The forearm of a 210 kg robot, 60 a year. Datum: the elbow axis; x forward, y along that axis, z up.

- Elbow reducer, face at y −197: spigot 254 mm, sixteen M12 on 284.
- Elbow motor, face at y 100: 180 mm square, spigot 130, four M12 on 215.
- Wrist, face at x 670, centre z 115: spigot 104, twelve M10 on 130.
- A plate at x −135 carries three wrist motors: at y 0, z 115 and y ±127, z 158. Two belts run in front of it.
- A 45 mm steel shaft runs to the wrist at z 115; its 68 × 12 mm bearing sits at x −88 and must let it grow.
- Four M10 threads on top, z 244, at x 40, 200, 440 and 600.
- A hose clamp's M10 stud enters from below at x 300, y 0, z −28, and a cable clip's M6 screw from the side at x 24, y 176, z 166.
- A 10 mm gauge pin, which zeroes the elbow, enters at x 0, y −197, z 181.
- The upper arm swings past, beyond y −200 within 280 mm of the elbow and beyond −175 farther out. Two 40 mm buffers must meet its flanks at −122° and 170°.
- Peak elbow torque 12 kNm. Every kilogram loads the shoulder. Coolant.

Mass counts and the shape is a closed, hollow one with faces on four sides. At 60 a year that means a sand casting in A356, heat-treated to T6, with 3 mm of stock on the machined faces.

The barrel is an oval tube with 13 mm walls. Ahead of the elbow it is lowest at the wrist end, where it is 228 mm round. Even if the full 12 kNm acted there, it would see about 27 MPa, so the wall is set by stiffness and casting. A hub, 320 mm across, takes the reducer and runs on as a collar round the motor. At the rear the barrel widens into a belt case in front of the motor plate.

The bearing's bore is 5 mm deeper than the bearing, which can slide as the aluminium grows.

A hollow horn on the flank reaches into the upper arm's plane and carries both buffers, 280 mm from the axis. At that lever, the full 12 kNm makes 43 kN. The top threads sit in raised bosses, which stand clear of the barrel's curved top. The hose clamp's hole underneath is 27 mm deep. The barrel's own metal is only about 18 there, so the hole would open into the hollow and let coolant in. A 30 mm boss on the hollow's floor keeps it blind, with 6 mm of metal over the drill's tip, and adds about 30 g.

The model, in CadQuery:

```python
"""Arm housing."""

import math
import cadquery as cq

PX, NX, PY, NY, PZ, NZ = (1, 0, 0), (-1, 0, 0), (0, 1, 0), (0, -1, 0), (0, 0, 1), (0, 0, -1)
ORIGIN = (0, 0, 0)
SKETCH_PLANES = {"x": "YZ", "y": "XZ", "z": "XY"}

RISE = 115  # of the forearm's axis above A3
OVERRUN = 2
A3_RANGE = (-120, 168)
A3_STOPS = (A3_RANGE[0] - OVERRUN, A3_RANGE[1] + OVERRUN)
A3_GAUGE_POSE, A3_GAUGE_PIN, A3_GAUGE_R = 90, 10, 181
STOCK, LEAD = 3, 0.8  # on machined faces of castings; lead-in chamfer
PILOT = 5  # height of a carrier's or motor's spigot
PITCH = {6: 1, 8: 1.25, 10: 1.5, 12: 1.75}
MOTOR_SPIGOT, MOTOR_BOLTS = 130, (4, 12, 215)  # bolts: count, size, pitch circle
A3_GEAR_SPIGOT, A3_GEAR_BOLTS = 254, (16, 12, 284)
JOINT_BUFFER = (40, 30, 10)
A3_SEAT_Y = -197
MOTOR_EYE = 56
MOTOR_MOUTH = 66
A3_MOTOR_Y = 100
ARM_REAR = -135
ARM_END = 670
MOTOR_Y, MOTOR_RISE = 127, 43  # the outer wrist motors, from the forearm's axis
HUB_R, COLLAR_R, COLLAR_BORE, COLLAR_Y = 160, 147, 262, 160  # the hub runs on as a collar round the A3 motor
A3_STOP_X, A3_STOP_Z, A3_STOP_Y, HORN_DRAFT = 280, 125.8, -280, 1.5
HORN_TIP, HORN_FOOT, HORN_YS = [(294, 0, 14), (352, -21, 26), (352, 21, 26)], (332, 0, 62), (-45, -190, -304)
HORN_CORE = (342, 44)  # from A3, and diameter
ARM_PAD_Z, ARM_PAD_XS = 244, (40, 200, 440, 600)
ARM_ROWS = [(-110, 84, 14, 226, 3), (0, 88, -50, 228, 3), (130, 98, -58, 230, 2.8), (280, 110, -26, 231, 2.5), (450, 114, -2, 230, 2.1),
            (580, 114, 1, 229, 2), (ARM_END + STOCK, 114, 1, 229, 2)]
BELT_CASE = (ARM_REAR - STOCK, 194, 93, 238)
WING_ROWS = [(-77, 192, 95, 236), (-20, 177, 138, 237), (90, 140, 166, 238), (200, 104, 172, 237), (290, 56, 176, 234)]
WRIST_R = 114
B61909 = (45, 68, 12)
WRIST_BOLTS = (12, 10, 130)
WRIST_PILOT = 104
WRIST_EYE = 88
BELT_FLOOR_X, A4_WHEEL_X, A5_WHEEL_X = -88, -110, -131
ARM_WALL = 13
PLATE_SCREWS = [(s * y, z) for y, z in ((20, 218), (58, 30), (183, 126), (183, 190)) for s in (-1, 1)]
PLATE_DOWELS = [(s * 66, 58) for s in (-1, 1)]
PULLEY_W = 19
ROLLER_R, ROLLER_Y, ROLLER_SLOT = 21, 52, (71, 88)  # the tension rollers are set in slots above the forearm's axis
A4_FLOAT = 5  # the A4 tube's rear bearing slides in a bore that is so much deeper, since the forearm grows 0.3 mm more than the tube


def pos(x, y, z):
    return cq.Location((x, y, z))


def rot(axis, angle):
    return cq.Location(ORIGIN, axis, angle)


def on(origin, up, turn=0):
    """The place whose z points along up, turned about it."""
    return cq.Location(cq.Plane(origin, PY if up[0] else PX, up)) * rot(PZ, turn)


def polar(r, angle):
    return r * math.cos(math.radians(angle)), r * math.sin(math.radians(angle))


def lay(axis, level, u, v):
    return {"x": (level, u, v), "y": (u, level, v), "z": (u, v, level)}[axis]


def belt(axis, level, circles):
    """The outline of a belt laid anticlockwise round circles (u, v, radius)."""
    pairs = list(zip(circles, circles[1:] + circles[:1]))
    normals = [math.atan2(b[1] - a[1], b[0] - a[0]) - math.acos((a[2] - b[2]) / math.dist(a[:2], b[:2])) for a, b in pairs]

    def at(c, n):
        return c[0] + c[2] * math.cos(n), c[1] + c[2] * math.sin(n)

    outline = cq.Workplane(SKETCH_PLANES[axis], origin=lay(axis, level, 0, 0)).moveTo(*at(circles[0], normals[-1]))
    for k, (a, b) in enumerate(pairs):
        sweep_angle = (normals[k] - normals[k - 1]) % (2 * math.pi)
        outline = outline.threePointArc(at(a, normals[k - 1] + sweep_angle / 2), at(a, normals[k])).lineTo(*at(b, normals[k]))
    return outline.wire()


def inset(circles, by):
    return [(u, v, r - by) for u, v, r in circles]


def corners(u0, u1, v0, v1, r):
    return [(u0 + r, v0 + r, r), (u1 - r, v0 + r, r), (u1 - r, v1 - r, r), (u0 + r, v1 - r, r)]


def oval(x, half, z0, z1, n):
    """A section across x; n is 2 for an ellipse and more for a fuller one. Both halves lean in from y = 0, for draft."""
    mid, high, edges = (z0 + z1) / 2, (z1 - z0) / 2, []
    for side in (1, -1):
        points = []
        for k in range(13):
            c, s = polar(1, 15 * k)
            r = (abs(c) ** n + abs(s) ** n) ** (-1 / n)
            points.append(cq.Vector(x, side * half * r * s, mid + side * high * r * c * (1 - 0.03 * r * s)))
        step = (points[1] - points[0]).Length
        leans = [cq.Vector(0, side * w, -0.04 * side) * step for w in (1, -1)]
        edges.append(cq.Edge.makeSpline(points, tangents=leans, parameters=list(range(13)), scale=False))
    return cq.Workplane(obj=cq.Wire.assembleEdges(edges))


def even(rows, count):
    """Rows at even steps, on curves that pass through the given ones and never overshoot them."""
    steps = [math.hypot(b[0] - a[0], max(abs(v - u) for u, v in zip(a[1:], b[1:]))) for a, b in zip(rows, rows[1:])]
    rates = [[(v - u) / h for u, v in zip(a, b)] for a, b, h in zip(rows, rows[1:], steps)]
    slopes = [rates[0], *([2 * p * q / (p + q) if p * q > 0 else 0 for p, q in zip(a, b)] for a, b in zip(rates, rates[1:])), rates[-1]]
    for i in range(count):
        s, k = i * sum(steps) / (count - 1), 0
        while k < len(steps) - 1 and s > steps[k]:
            s, k = s - steps[k], k + 1
        t, h = s / steps[k], steps[k]
        yield [(1 + 2 * t) * (1 - t) ** 2 * a + t * (1 - t) ** 2 * h * p + t * t * (3 - 2 * t) * b + t * t * (t - 1) * h * q
               for a, b, p, q in zip(rows[k], rows[k + 1], slopes[k], slopes[k + 1])]


def flowing(rows, section, count=12):
    """A smooth solid through the sections of the rows, with both ends trimmed square by half a millimetre."""
    solid = cq.Solid.makeLoft([section(*row).val() for row in even(rows, count)])
    x0, x1 = rows[0][0] + 0.5, rows[-1][0] - 0.5
    span = cq.Workplane().box(x1 - x0, 800, 800, centered=(False, True, True)).translate((x0, 0, 0))
    return cq.Workplane(obj=solid).intersect(span)


def slab(axis, start, end, circles):
    """A belt outline drawn out along an axis."""
    return belt(axis, start, circles).extrude(start - end if axis == "y" else end - start)


def turned(profile, place=cq.Location()):
    """Revolves (radius, height) or (radius, height, fillet) corners about the place's z."""
    wire = cq.Wire.makePolygon([(p[0], 0, p[1]) for p in profile], close=True)
    for r, h, fillet in (p for p in profile if len(p) == 3):
        corner = min(wire.Vertices(), key=lambda v: (v.Center() - cq.Vector(r, 0, h)).Length)
        wire = wire.fillet2D(fillet, [corner])
    body = cq.Workplane("XZ").add(wire).toPending().revolve(360, (0, 0, 0), (0, 1, 0))
    return cq.Workplane(obj=body.val().moved(place))


def disc(d, z0, z1, place=cq.Location(), draft=0):
    return turned([(0, z0), (d / 2, z0), (d / 2 - abs(z1 - z0) * math.tan(math.radians(draft)), z1), (0, z1)], place)


def drilled(places, d, wide, core, depth):
    """Holes that enter at places, against their z: d wide at first, then core wide down to the drill's point."""
    profile = [(0, 0), (d / 2, 0), (d / 2, -wide), (core / 2, -wide), (core / 2, -depth), (0, -depth - 0.3 * core)]
    return [turned(profile, place) for place in places]


def tapped(places, size, depth):
    return drilled(places, size, depth, round(size - PITCH[size] + 0.01, 1), depth + math.ceil(2 * PITCH[size]))


def reamed(places, d, depth):
    return drilled(places, d, depth - 0.1, d - 0.3, depth)


def plug_port(place, wall):
    """Takes a DIN 906 M10 x 1 plug."""
    return drilled([place], 10, 12, 9, wall)


def bolted(place, bolts, depth):
    """A ring of tapped holes."""
    count, size, pcd = bolts
    return tapped([place * pos(*polar(pcd / 2, (k + 0.5) * 360 / count), 0) for k in range(count)], size, depth)


def faced(place, d):
    """A milled round face."""
    return disc(d, 0, STOCK + 2, place)


def bored(place, d, depth):
    """A milled bore with a lead-in at its mouth."""
    return turned([(0, -depth), (d / 2, -depth), (d / 2, -LEAD), (d / 2 + LEAD, 0), (0, 0)], place)


def motor_eye(place, depth):
    """The cored hole under a main motor."""
    r = MOTOR_MOUTH / 2
    return turned([(0, 20), (r, 20), (r, -23), (MOTOR_EYE / 2, -23), (MOTOR_EYE / 2, -depth), (0, -depth)], place)


A3_SEAT = on((0, A3_SEAT_Y, 0), NY)
A3_MOTOR = on((0, A3_MOTOR_Y, 0), PY, 90)
ALONG_Y = on(ORIGIN, PY)


def wing_section(x, half, under, top):
    return belt("x", x, [(22 - half, under + 26, 22), (0, under + 22, 22), (half - 22, under + 26, 22),
                         (half - 22, top - 30, 22), (0, top - 22, 22), (22 - half, top - 30, 22)])


A3_BUFFERS = [rot(PY, -angle) * on((-A3_STOP_X, A3_STOP_Y, side * A3_STOP_Z), (0, 0, -side)) * rot(PX, -side * HORN_DRAFT)
              * pos(0, 0, -JOINT_BUFFER[1]) for angle, side in zip(A3_STOPS, (1, -1))]
HORN = rot(PY, -sum(A3_STOPS) / 2)
A3_GAUGE = rot(PY, -A3_GAUGE_POSE) * on((A3_GAUGE_R, A3_SEAT_Y, 0), NY)
ARM_FRONT, BELT_FLOOR = on((ARM_END, 0, RISE), PX), on((BELT_FLOOR_X, 0, RISE), NX)
BELT_ROOMS = [room for s in (-1, 1) for room in ([(0, RISE, 72 + 0.5 * s), (s * MOTOR_Y, RISE + MOTOR_RISE, 44)],
                                                 [(s * ROLLER_Y, RISE + z, ROLLER_R + 2) for z in (50, ROLLER_SLOT[1])])]
ARM_PADS = [(x, 0, ARM_PAD_Z) for x in ARM_PAD_XS]
KEY_PORTS = [pos(x + PULLEY_W / 2, 0, ARM_PAD_Z) for x in (A4_WHEEL_X, A5_WHEEL_X)]  # for the wheels' set screws
KEY_PAD = (-111, 0, ARM_PAD_Z)
ELBOW_CLAMP, WING_CLIP = on((300, 0, -28), NZ, -125), on((24, 176, 166), PY, 8)


def horn_foot(wall=0):
    """The round foot on the forearm's flank; with a wall, the room inside it."""
    (x, _, r), (root, top, _) = HORN_FOOT, HORN_YS
    return turned([(0, root), (r + 12 - wall, root), (r - wall, top + 1.5 * wall, 6), (0, top + 1.5 * wall)], HORN * pos(x, 0, 0) * ALONG_Y)


def horn_tip():
    """A wedge, with a buffer's seat on each side."""
    _, foot, tip = HORN_YS
    outlines = [belt("y", y, inset(HORN_TIP, by)).val() for y, by in ((foot + 5, -3), (tip, 0))]
    wedge = cq.Workplane(obj=cq.Solid.makeLoft(outlines, True).moved(HORN))
    beyond = cq.Workplane().box(2000, 2000, 1000, centered=(True, True, False)).val()
    for place in A3_BUFFERS:
        wedge = wedge.cut(cq.Workplane(obj=beyond.moved(place)))
    return wedge


def arm_hub():
    hub = turned([(0, A3_SEAT_Y - STOCK), (HUB_R, A3_SEAT_Y - STOCK), (COLLAR_R, COLLAR_Y, 7), (0, COLLAR_Y)], ALONG_Y)
    return hub.cut(slab("x", ARM_REAR - STOCK + 1, -200, corners(-104, 104, 9, 200, 12)))  # room for the motor plate


def arm_skin():
    skin = (
        flowing(ARM_ROWS, oval)
        .union(flowing(WING_ROWS, wing_section))
        .union(wing_section(*BELT_CASE).extrude(63))
        .union(slab("x", ARM_REAR + 8, -66, corners(-168, -70, 30, 104, 12)))
        .union(slab("x", ARM_REAR - STOCK, -62, [(-58, 30, 14), (58, 30, 14), (0, RISE, 98)]))
        .union(slab("x", ARM_REAR - STOCK, -78, [(0, RISE, 80), (MOTOR_Y, RISE + MOTOR_RISE, 54)]))
        .union(arm_hub())
    )
    web, reach = corners(-30, 60, 120, 185, 15), COLLAR_Y - 14
    for side in (-1, 1):  # web between hub and wing
        outlines = [belt("y", 0, web).val(), belt("y", side * reach, inset(web, reach * math.tan(math.radians(2)))).val()]
        skin = skin.union(cq.Workplane(obj=cq.Solid.makeLoft(outlines, True)))
    for x, y, z in [*ARM_PADS, KEY_PAD]:
        skin = skin.union(disc(40, 215, z, pos(x, y, 0)))
    skin = skin.union(disc(46, -20, 0, ELBOW_CLAMP))
    for boss in (WING_CLIP, A3_GAUGE):
        skin = skin.union(disc(30, -45, 0, boss, draft=3))
    return (
        skin.union(horn_foot())
        .union(horn_tip())
        .cut(turned([(0, STOCK), (COLLAR_BORE / 2 - 2, STOCK, 3), (COLLAR_BORE / 2 + 2, 110), (0, 110)], A3_MOTOR))
    )


def arm_room():
    """The hollow round the wrist shafts and the A3 input gear, and the belt case"""
    room = (
        flowing(ARM_ROWS, lambda x, half, z0, z1, n: oval(x, half - ARM_WALL, z0 + ARM_WALL, z1 - ARM_WALL, n))
        .union(slab("z", 178, 216, [(-30, -128, 22), (170, -50, 22), (170, 50, 22), (-30, 128, 22)]))
        .union(slab("x", -76, -32, corners(-158, 158, 152, 214, 15)))
        .union(slab("x", -80, -55, corners(-146, -60, 80, 200, 15)))
        .union(disc(2 * (HUB_R - ARM_WALL) - 8, -158, A3_MOTOR_Y - 30, ALONG_Y, draft=2))
        .union(horn_foot(ARM_WALL))
        .union(disc(HORN_CORE[1], HORN_YS[1] + 30, A3_STOP_Y + 16, HORN * pos(HORN_CORE[0], 0, 0) * ALONG_Y, draft=2))
        .cut(cq.Workplane().box(ARM_REAR + ARM_WALL + 200, 236, 105, centered=False).translate((-200, -118, -5)))
        .cut(slab("x", -200, BELT_FLOOR_X + 28, [(-58, 26, 16), (58, 26, 16), (0, RISE, 103)]))
        .cut(cq.Workplane().box(46, 300, 350, centered=False).translate((ARM_END - 36, -150, -50)))
        .cut(disc(30, -36, 0, ELBOW_CLAMP))  # a boss on the floor keeps the hose clamp's hole blind
        .cut(disc(2 * COLLAR_R, A3_MOTOR_Y - 31, 170, ALONG_Y))
        .union(disc(A3_GEAR_SPIGOT - 2 * STOCK, -54, 20, A3_SEAT))
        .union(motor_eye(A3_MOTOR, 40))
        .union(disc(WRIST_EYE, -50, 20, ARM_FRONT))
        .union(disc(MOTOR_EYE, -40, 10, BELT_FLOOR))
    )
    for outline in BELT_ROOMS:
        room = room.union(slab("x", ARM_REAR - 20, BELT_FLOOR_X - STOCK, inset(outline, STOCK)))
    return room


ARM_CUTS = [
    faced(A3_SEAT, 326), bored(A3_SEAT, A3_GEAR_SPIGOT, 14), *bolted(A3_SEAT, A3_GEAR_BOLTS, 26),
    faced(A3_MOTOR, COLLAR_BORE - 8), bored(A3_MOTOR, MOTOR_SPIGOT, PILOT + 1), *bolted(A3_MOTOR, MOTOR_BOLTS, 22),
    slab("x", ARM_REAR, ARM_REAR - 6, corners(-199, 199, 76, 241, 11)), slab("x", ARM_REAR, ARM_REAR - 6, corners(-102, 102, 11, 110, 11)),
    *(slab("x", BELT_FLOOR_X, ARM_REAR, room) for room in BELT_ROOMS), bored(BELT_FLOOR, B61909[1], B61909[2] + A4_FLOAT),
    *tapped([on((ARM_REAR, y, z), NX) for y, z in PLATE_SCREWS], 8, 16),
    *reamed([on((ARM_REAR, y, z), NX) for y, z in PLATE_DOWELS], 6, 11),
    faced(ARM_FRONT, 2 * WRIST_R + 8), bored(ARM_FRONT, WRIST_PILOT, PILOT + 1), *bolted(ARM_FRONT, WRIST_BOLTS, 25),
    *tapped([pos(*pad) for pad in ARM_PADS], 10, 18), *(hole for port in KEY_PORTS for hole in plug_port(port, 62)),
    *tapped([ELBOW_CLAMP], 10, 24), *tapped(A3_BUFFERS, JOINT_BUFFER[2], 18),
    *tapped([WING_CLIP], 6, 12), *reamed([A3_GAUGE], A3_GAUGE_PIN, 18)]

casting = arm_skin().cut(arm_room())
housing = casting.val().cut(*(cutter.val() for cutter in ARM_CUTS))

result = cq.Workplane(obj=housing)
```
